The cover of a folding watch clasp swings on this pin, and a safety lock also snaps onto its two ends.

Measure from the pin's mid-length. The cover's walls are 0.8 mm thick with outer faces at ±9.9 mm. Each has a 1.3 mm hole with a 90° countersink, 1.7 mm across at the face. Between the walls a curled hinge 18.0 mm long, with a bore of 1.25 mm, turns on the pin. The lock's arms carry round dimples, 0.8 mm across at the tip, which want to sit at ±9.75 mm; they slide over the wall's face and should drop into the pin's ends and stay lightly sprung there.

The hinge can load the pin with about 110 N crosswise. It can only be put in from the side, at final assembly, beside finished polished faces. Sea water, skin contact, 60,000 a year.

Since the pin goes in last, beside finished faces, its second end must close under a light tool. I make it from 316 wire with a hollow in each end: one end is headed beforehand, and an orbital riveter flares the other into its countersink.

The shank is 1.2 mm, which suits the curl's bore. The heads spread to 1.6 mm within the countersinks and end flush at ±9.9 mm, so nothing catches the lock's arms as they slide over.

Each end has a shallow cup, 1.3 mm wide with a 20° slope. A dimple drops in until its edge meets the slope about 0.09 mm down, still sprung by 0.06 mm, so the lock doesn't rattle.

The 0.7 mm hollow is 0.7 mm deep and stops 0.1 mm short of the wall's inner face. The section between wall and hinge is therefore solid, and 110 N on two such sections gives 110 / (2 × 1.13) = 49 MPa.

CAD program (CadQuery, mm):

```python
"""Cover pin. The cups in its heads take the dimples of the lock."""

from math import radians, tan
import cadquery as cq

PLAY = 0.1
THICK = 0.8
PIN_D = 1.2                                                           # shanks
PIN_HEAD_D, PIN_RIM = 1.6, 0.05
PIN_BORE, PIN_BORE_L, CUP_D, CUP_SLOPE = 0.7, 0.7, 1.3, 20
PIN_SINK = PIN_HEAD_D + 2 * PIN_RIM
BRACELET_W = 18                                                       # standard 18 mm bracelet end
INSIDE_Y = BRACELET_W / 2 + PLAY
COVER_Y = INSIDE_Y + THICK


def turned(profile):
    return cq.Workplane("XZ").polyline(profile).close().revolve(360, (0, 0, 0), (0, 1, 0))


def pin_head(z):
    """Flared head with a cup and a hollow, from the shank to the axis."""
    cup = (CUP_D - PIN_BORE) / 2 * tan(radians(CUP_SLOPE))
    return [(PIN_D / 2, z - (PIN_SINK - PIN_D) / 2), (PIN_HEAD_D / 2, z - PIN_RIM), (PIN_HEAD_D / 2, z), (CUP_D / 2, z),
            (PIN_BORE / 2, z - cup), (PIN_BORE / 2, z - PIN_BORE_L), (0, z - PIN_BORE_L)]


half = COVER_Y

result = turned([(r, -z) for r, z in pin_head(half)[::-1]] + pin_head(half))
```
